In a motorhome transfer switch, a moving bridge joins two stationary contacts in each pole. This part is one of them, and leads current from a terminal to the break. Sizes are in mm from the terminal's axis towards the break.

- Carry 70 A continuously, in a closed box in a 40 °C cabinet.
- Terminal: either an M5 screw from below, with an 11 washer, pulls down a lug of 13.4 x 14, or an M5 clinch nut with a 6.4 shank is pressed in from below, and its screw clamps a ring terminal, 12 across, from above.
- An M3 screw at 10 holds the part to a flat plastic floor.
- A silver tin oxide tip, 7 across and 1.5 high, sits at 21. The bridge presses on it with 5 N.
- The bridge's tip rests 10.4 above the floor. The open gap must be 6.4.
- The channel is 14 wide, and 11.3 beyond 14.2. A sliding carrier passes at 25.5.
- 240,000 a year.

The gap sets the thickness: 10.4 less 6.4 of air and 1.5 of tip leaves 2.5 mm.

**Section.** The head is 13.4 wide. Beside the M3 hole it keeps (13.4 - 3.2) x 2.5 = 25.5 mm², or 2.7 A/mm² at 70 A. The 6.4 terminal hole leaves less, 17.5 mm², but there the lug or ring on top shares the current.

**One blank for both terminals.** The 6.4 hole takes the clinch nut's shank and also passes the M5 screw, whose 11 washer covers it. A second blank would need its own die.

**Outline.** The strip narrows to 11 to enter the 11.3 channel and ends at 25, which leaves 0.5 to the carrier and 0.5 beyond the tip.

**Making.** It is flat copper, so one die pierces and blanks it. The tip is brazed on before the part meets any plastic. Silver plating follows, because bare copper would oxidise in a warm bolted joint.

CAD program (build123d, mm):

```python
"""Fixed contact.

The origin is on the terminal's axis, at the underside, and the break lies towards -Y.
TERMINAL_Y, STRIP_FROM, STRIP_SCREW_Y, CAGE_Y (where the channel narrows) and SHOULDER_Y
count from the middle of the pole, 31 from the terminal's axis.
"""

from build123d import *

POLE_W = 14
TERMINAL_Y = 31
PLAY, SLIP = 0.3, 0.2
M3_HOLE = 3.2
COPPER = 2.5
STRIP_W = 11
STRIP_FROM = 6
STRIP_SCREW_Y = 21
CAGE_Y = 16.8
SHOULDER_Y = CAGE_Y + SLIP
LUG_W = POLE_W - 2 * PLAY
LUG_L = 14
CLINCH_HOLE = 6.4
O = [(0, 0)]


def pad(spots, size, start, end, draft=0, r=0, on=Plane.XY, mode=Mode.ADD):
    """Sketches a circle (one size) or a rectangle (two sizes) at each spot, and extrudes it from start to end."""
    with BuildSketch(on.offset(start), mode=Mode.PRIVATE) as outline, Locations(*spots):
        if not isinstance(size, tuple):
            Circle(size / 2)
        elif r:
            RectangleRounded(*size, r)
        else:
            Rectangle(*size)
    extrude(outline.sketch, end - start, taper=draft, mode=mode)


def cut(*sizes, **options):
    pad(*sizes, mode=Mode.SUBTRACT, **options)


with BuildPart() as contact:
    for width, start in ((LUG_W, SHOULDER_Y - TERMINAL_Y), (STRIP_W, STRIP_FROM - TERMINAL_Y)):
        pad([(0, (start + LUG_L / 2) / 2)], (width, LUG_L / 2 - start), 0, COPPER, r=0.8)
    cut(O, CLINCH_HOLE, 0, COPPER)
    cut([(0, STRIP_SCREW_Y - TERMINAL_Y)], M3_HOLE, 0, COPPER)

result = contact.part
```
